- A bracket on a washroom wall carries 400 N on a pivot at the end of its arm. This piece props the arm from below.
- Datum: the pivot axis; x along the arm toward the wall, y up.
- The arm is 28 mm thick, with its flat underside at y = −59. Its front edge runs down at 37° to x and ends at x = 21; the prop's lower edge continues that line.
- Two 8 × 40 mm dowels stand square to the underside at x = 100 and 160, half in each piece.
- The wall plate's face is 308 mm from the axis, square to a line 5° below x. Two 6 mm screws come square through it, 140 and 170 mm below that line, and reach 72 mm in.
- Load: about 865 N of thrust along the prop.
- Warm and wet, then dry; visible; should be light.
- 3,000 a year.

Thrust hardly decides the section: on 95 × 28 mm it is 865 / 2,660 = 0.3 MPa. The joints do. Cut at 37°, a 95 mm deep board meets the arm over 158 mm, enough for both dowels and a long glue line. The thickness matches the arm's.

The material is cedar, for weight, with its grain along the thrust. The other end is mitred to lie flat on the wall plate.

The screws run level while the strut's lower edge climbs toward the arm. They enter in the upper part of the end face, so the lower screw still has about 15 mm of wood under its tip. Their pilots are 4 mm wide and 54 mm deep. The dowel holes are 21 mm deep.

The blank is sawn and routed from planed board, drilled, stained and lacquered. Both mitred ends and the dowel holes are masked first, since they are glued and glue needs bare wood. The lower edges have 4 mm chamfers for their full length. Those on the upper edges reach their full width 21 mm from the corner with the arm, so that the joint itself stays square.

CAD program (OpenSCAD, mm):

```openscad
// Strut, drawn in its own axes, not from the pivot: origin where its lower edge meets the arm, x down that edge, y toward the upper edge.

$fn = 96;

BOARD_W = 95;
BOARD_T = 28;
CHAMFER = 4;
CHAMFER_STOP = 21;  // the inner chamfers run out short of the crotch between arm and strut
STOP_R = 5;
REACH = 308;
DROOP = 5;
STRUT_ANGLE = 37;
ARM_TOP = 36;
NOSE_X = 9;
NOSE_R = 40;
SCREW_PILOT = 4;
PILOT_DEEP = 54;
STRUT_SCREW_Y = [-140, -170];
DOWEL_D = 8;
DOWEL_DEEP = 21;
STRUT_DOWEL_X = [100, 160];
ARM_LOW = ARM_TOP - BOARD_W;
CHIN = [NOSE_X - NOSE_R * sin(STRUT_ANGLE), -NOSE_R * cos(STRUT_ANGLE)];
STRUT = [CHIN[0] + (CHIN[1] - ARM_LOW) / tan(STRUT_ANGLE), ARM_LOW, 0];  // the strut's origin, seen from the pivot
CROTCH = [BOARD_W / tan(STRUT_ANGLE), BOARD_W];  // on the strut
STRUT_STOP = [CROTCH[0] + CHAMFER_STOP, CROTCH[1] + STOP_R];
EPS = 0.01;

// from the pivot's axes to the strut's
module on_strut() {
    rotate([0, 0, STRUT_ANGLE]) translate(-STRUT) children();
}

// the wall plate's face: x up, z toward the wall
module strut_pilots() {
    on_strut()
        rotate([0, 0, -DROOP])
            translate([REACH, 0, 0])
                rotate([90, 0, 90]) children();
}

// the arm's lower edge: x along it, z into the arm
module strut_dowels() {
    on_strut()
        translate([0, ARM_LOW, 0])
            rotate([-90, 0, 0]) children();
}

// What the cutter takes from both faces of a board, along x from where it stops.
module stopped_chamfers() {
    for (side = [0, 1])
        mirror([0, 0, side])
            hull()
                for (x = [0, REACH])
                    translate([x, 0, BOARD_T / 2 - CHAMFER - 1])
                        cylinder(h = CHAMFER + 1 + EPS, r1 = STOP_R - 1, r2 = STOP_R + CHAMFER + EPS);
}

module board() {
    rotate([90, 0, 90])
        linear_extrude(height = 3 * REACH, center = true)
            polygon([
                [CHAMFER, -BOARD_T / 2],
                [BOARD_W, -BOARD_T / 2],
                [BOARD_W, BOARD_T / 2],
                [CHAMFER, BOARD_T / 2],
                [0, BOARD_T / 2 - CHAMFER],
                [0, CHAMFER - BOARD_T / 2]
            ]);
}

module mitre() {
    translate([-2 * REACH, -2 * REACH, 0])
        cube([4 * REACH, 4 * REACH, 2 * REACH]);
}

module holes(positions, d, deep) {
    for (x = positions)
        translate([x, 0, -deep])
            cylinder(h = deep + EPS, d = d);
}

difference() {
    board();
    translate(STRUT_STOP) stopped_chamfers();
    strut_dowels() mitre();
    strut_pilots() mitre();
    strut_pilots() holes(STRUT_SCREW_Y, SCREW_PILOT, PILOT_DEEP);
    strut_dowels() holes(STRUT_DOWEL_X, DOWEL_D, DOWEL_DEEP);
}
```
